A robot's shoulder hinge needs its angle sensor on the back of a closed chest, where it can be changed without opening the chest.

- Datum: the hinge axis and the outer face of the chest frame. An 18 mm trunnion turns in the frame there, with 0.3 mm of play, and ends just inside that face. Its end has a 12.6 mm recess, 3.2 deep, for the nut and the bush, and behind that a D hole for the shaft.
- The potentiometer's front must stand 2 mm outside the face, with its shaft entering the trunnion. It has an M7 bush with a nut, and a locating lug 2 mm wide and 1.6 high, 4.8 to 5.6 mm from the axis.
- The frame offers a 4.3 mm hole, 3.5 deep, at 17 mm from the axis and a pilot for a 2.9 mm screw at 26 mm, both on the same side.
- The sensor's shaft must not carry the hinge's load.
- Indoors; 120 a year.

The sensor has to stay square to the trunnion but yield when the trunnion shifts in its play. I print the holder in PA12, which is tough enough for a small flexing neck.

It is a 26 mm disc, 2 mm thick, which sets the potentiometer's distance from the frame. A slot nearly 2 mm wide cuts round a 14.4 mm island in the middle and leaves it on a single 5 mm neck. The potentiometer sits on this island, which can give a little, so the trunnion bears on the frame and not on the shaft. A keyhole takes the bush and the lug, and the lug fixes the sensor's angle.

A tongue, thickened to 3 mm, reaches out to the screw. A 4 mm peg beside it enters the frame's hole, so one screw is enough. The play of peg and screw, 0.35 mm in all over the 9 mm between them, can bring the holder back about 2 degrees off, so the arm's zero is set again after a change.

CAD program (CadQuery, mm):

```python
"""Pot holder. Takes a side lift's potentiometer onto the closed chest, and off it again; drawn about the potentiometer, whose front lies on z = 0. The frame's outer face is at z = 2, and +z points into the chest."""

import cadquery as cq

PLAY = 0.3  # beside and round printed pieces that move
TRUNNION_D, PANEL = 18, 2
POT_LUG = ((-5.6, -4.8), (-1, 1), (0, 1.6))  # on the potentiometer's front; it clocks the body
HOLDER_PEG = (-17, 0, PANEL)
HOLDER_FIX = (-26, 0, PANEL)  # tapping screw: the spot lies on the joint face
FIX_D, FIX_GRIP = 2.9, 3  # grip is what the screw passes through


def pot_seat():
    """What the holder loses for a potentiometer. The potentiometer is left on a tab that gives, so the trunnion and not its shaft takes the joint's load."""
    neck = cq.Workplane("XY").box(TRUNNION_D, 5, PANEL, centered=(False, True, False))
    slot = (
        cq.Workplane("XY")
        .circle((TRUNNION_D + PLAY) / 2)
        .circle(14.4 / 2)
        .extrude(PANEL)
        .cut(neck)
    )
    (x0, _), (y0, y1), _ = POT_LUG
    keyhole = (
        cq.Workplane("XY")
        .circle(7.3 / 2)
        .extrude(PANEL)
        .union(
            cq.Workplane("XY", origin=(x0 - 0.2, y0 - 0.1, 0))
            .box(0.2 - x0, y1 - y0 + 0.2, PANEL, centered=False)
        )
    )
    return slot, keyhole


x = HOLDER_FIX[0]
pad = (
    cq.Workplane("XY", origin=(x - 5, 0, PANEL - FIX_GRIP))
    .box(-10 - (x - 5), 14, FIX_GRIP, centered=(False, True, False))
    .edges("|Z")
    .fillet(3)
)
peg = cq.Workplane("XY", origin=HOLDER_PEG).circle(4 / 2).extrude(3).faces(">Z").chamfer(0.4)
screw_hole = (
    cq.Workplane("XY", origin=HOLDER_FIX)
    .circle((FIX_D + 0.4) / 2)
    .extrude(-FIX_GRIP)
)

holder = cq.Workplane("XY").circle(26 / 2).extrude(PANEL).union(pad).union(peg)
for tool in (*pot_seat(), screw_hole):
    holder = holder.cut(tool)

result = holder
```
